Both fixed arms of an exhibit robot hang on one level crosspiece, which also takes cables into the right arm. It passes through a 25.25 mm hole in an upright steel spine, 30 mm square, at the figure's middle, where a 4 mm pin crosses the spine from behind. Measured from there, each arm's plastic socket, 25.4 mm in bore, covers it from 122 to 179 mm. Each socket is held by two 3 mm screws at 139 mm, 35° above and below straight back. The cables enter from above, 88 mm to the right, through a guide with a 17.6 mm spigot, and leave at the right end; their plugs need a 13 mm passage. The heavier arm weighs 1.3 kg, centred at most 200 mm out. The yearly need is 12.

Cables and screws settle this section, not strength. A 25 × 3 mm tube fills the spine's hole and has a 19 mm bore, ample for the plugs. The heavier arm bends it with 1.3 × 9.81 × 0.2 = 2.6 N m; divided by a section modulus of 1,020 mm³, that is 2.5 MPa.

S235 welds readily to the spine. The tube is sawn to 358 mm, so it ends flush with the sockets' seats.

Four M3 threads are tapped straight into the wall. Its 3 mm give six turns each, enough for screws that mainly stop the arms from turning, and no nuts are needed inside.

An 18 mm hole on top admits the cable guide. The 4 mm cross hole at the middle sets length and angle before welding, so the threads face the right way without a jig.

The model, in build123d:

```python
"""Shoulder tube."""

from build123d import *

FAR = 400  # reach of a cutting body
SHOULDER_X = 146
HUB_L = 33
ARM_SCREW_X = 139
ARM_SCREW_ANGLES = (-35, 35)
SPINE = 30
SHOULDER_TUBE = (25, 3)
SHOULDER_TUBE_END = SHOULDER_X + HUB_L
HARNESS_HOLE = (-88, 18)  # in the top of the shoulder tube: x and diameter
CROSS_PIN = 4


def rod(start, end, diameter):
    start, end = Vector(start), Vector(end)
    return Solid.make_cylinder(diameter / 2, (end - start).length, Plane(start, z_dir=end - start))


def arm_screws(side):
    """Places on the shoulders' axis whose Z points out along an arm's screws."""
    return [Pos(side * ARM_SCREW_X, 0, 0) * Rot(angle - 90, 0, 0) for angle in ARM_SCREW_ANGLES]


def pin_hole(z):
    return rod((0, -SPINE, z), (0, SPINE, z), CROSS_PIN)


def tube_section(plane, size):
    with BuildSketch(plane) as ring:
        Circle(size[0] / 2)
        Circle(size[0] / 2 - size[1], mode=Mode.SUBTRACT)
    return ring.sketch


with BuildPart() as tube:
    extrude(tube_section(Plane.YZ, SHOULDER_TUBE), SHOULDER_TUBE_END, both=True)
    add([place * rod((0, 0, 0), (0, 0, FAR), 3) for side in (-1, 1) for place in arm_screws(side)], mode=Mode.SUBTRACT)
    add([rod((HARNESS_HOLE[0], 0, 0), (HARNESS_HOLE[0], 0, FAR), HARNESS_HOLE[1]), pin_hole(0)], mode=Mode.SUBTRACT)

result = tube.part
```
